Design the short front wall on the right of the rear hull, where the hull widens behind its neck. The datum is the middle of the opening, on the wall's front face; across is positive outward.

The opening is 64 mm wide between two side plates and 116 mm high. Both side plates have M4 screws at heights ±36 and 4 mm dowels at ±18, all 4 mm behind the front face. Floor and lid each have one M4 screw in the middle, also 4 mm back; the lid lies on a gasket squeezed to 1 mm and must be drawn down on metal.

Inside, the wall carries a motor's saddle, 15 mm wide and 54 mm high, centred at (-23.5, 27.7), with two M4 threads 46 mm apart in height. It steadies a 1.75 kg motor and takes its heat. Stones strike the front. Ten a year.

The wall ties four plates together and also draws heat from a motor, so I cut it from 8 mm 6061-T6 plate. All edge screws then sit at mid-thickness.

The two ends have M4 threads 9 mm deep and dowel holes 10 mm deep. The dowel holes are reamed together with the side plates. A land 10 mm long rises 1 mm at the top screw, so the lid closes on metal and the gasket is not crushed.

The saddle's two screws enter from the front and are countersunk, which leaves nothing for stones to catch. Behind the saddle the plate keeps its full thickness to carry the heat.

Beside it a pocket of 33 x 90 mm, 5 mm deep, saves about 40 g. The 13 mm rim at the outer end leaves 1.9 mm beyond the tap drills, and the 3 mm web still closes the hull.

The part in OpenSCAD (millimetres):

```openscad
// Shoulder. Drawn from the middle of its front face: x points outward, y up and z into the hull. up is the way of its upper edge along y.

$fn = 96;

M = 4;  // all screws
PITCH = 0.7;
CLEAR = 4.5;
DOWEL_SEAT = 3.98;
DOWEL_DEPTH = 10;
HULL_H = 58;
PLATE = 8;
GASKET_T = 1;
LAND_L = 10;
CHEEK_Y = 90;
CHEEK_T = 10;
REAR_SIDE_Y = 164;
CORNER_SCREW_Z = 36;
DOWEL_Z = 18;
// lightening pockets
POCKET_H = 90;
POCKET_R = 7;
POCKET_DEPTH = 5;
POCKET_RIM = 13;
MODULE = 1.5;
WHEEL_TEETH = 60;
IDLER_TEETH = 42;
PINION_TEETH = 20;
GEAR_LINE = 13;
IDLER_U = MODULE * (WHEEL_TEETH + IDLER_TEETH) / 2;
MOTOR_U = IDLER_U + MODULE * (IDLER_TEETH + PINION_TEETH) / 2;
MOTOR_SADDLE = [19, 54, 15];
MOTOR_SADDLE_Y = 101;
MOTOR_SADDLE_SCREW = 23;

MOTOR_AT = MOTOR_U * [cos(GEAR_LINE), sin(GEAR_LINE)];
CHEEK_OUT = CHEEK_Y + CHEEK_T;
SHOULDER_Y = (CHEEK_OUT + REAR_SIDE_Y) / 2;
SADDLE_X = MOTOR_SADDLE_Y + MOTOR_SADDLE[2] / 2 - SHOULDER_Y;

up = 1;
half = (REAR_SIDE_Y - CHEEK_OUT) / 2;
eps = 0.01;

// A hole from z = 0 down into the metal.
module drilled(d, depth) {
    translate([0, 0, -depth]) cylinder(d = d, h = depth + eps);
}

// A blind thread, with the tap drill three pitches deeper.
module tapped(m, depth) {
    drilled(m, depth);
    drilled(m - PITCH, depth + 3 * PITCH);
}

// A clearance hole up through the plate, countersunk for an ISO 10642 head.
module sunk(m, depth) {
    translate([0, 0, -eps]) {
        cylinder(d = CLEAR, h = depth + 2 * eps);
        cylinder(r1 = 1.12 * m + eps, r2 = m / 2, h = 0.62 * m + eps);
    }
}

// Places a hole in the plate's edge; way is the angle of the edge's outward direction.
module on_edge(x, y, way) {
    translate([x, y, PLATE / 2]) rotate([0, 90, way]) children();
}

// A lightening pocket between two places along the plate.
module pocket(a, b) {
    translate([a, -POCKET_H / 2, PLATE - POCKET_DEPTH])
        linear_extrude(POCKET_DEPTH + eps)
            offset(r = POCKET_R) offset(delta = -POCKET_R)
                square([b - a, POCKET_H]);
}

// A plate between two side plates, drawn across and up, with the land on its upper edge.
module cross_wall() {
    translate([-half, -HULL_H, 0]) cube([2 * half, 2 * HULL_H, PLATE]);
    translate([-LAND_L / 2, up * HULL_H - GASKET_T, 0]) cube([LAND_L, 2 * GASKET_T, PLATE]);
}

difference() {
    cross_wall();

    // the corner screws and dowels enter its ends
    for (side = [-1, 1], end = [-1, 1]) {
        way = side > 0 ? 0 : 180;
        on_edge(side * half, end * CORNER_SCREW_Z, way) tapped(M, 9);
        on_edge(side * half, end * DOWEL_Z, way) drilled(DOWEL_SEAT, DOWEL_DEPTH);
    }

    pocket(MOTOR_SADDLE_Y + MOTOR_SADDLE[2] + 2 - SHOULDER_Y, half - POCKET_RIM);

    // lid and floor screws
    on_edge(0, up * (HULL_H + GASKET_T), up * 90) tapped(M, 9);
    on_edge(0, -up * HULL_H, -up * 90) tapped(M, 9);

    // motor saddle screws
    for (y = [-MOTOR_SADDLE_SCREW, MOTOR_SADDLE_SCREW])
        translate([SADDLE_X, MOTOR_AT[1] + y, 0]) sunk(M, PLATE);
}
```
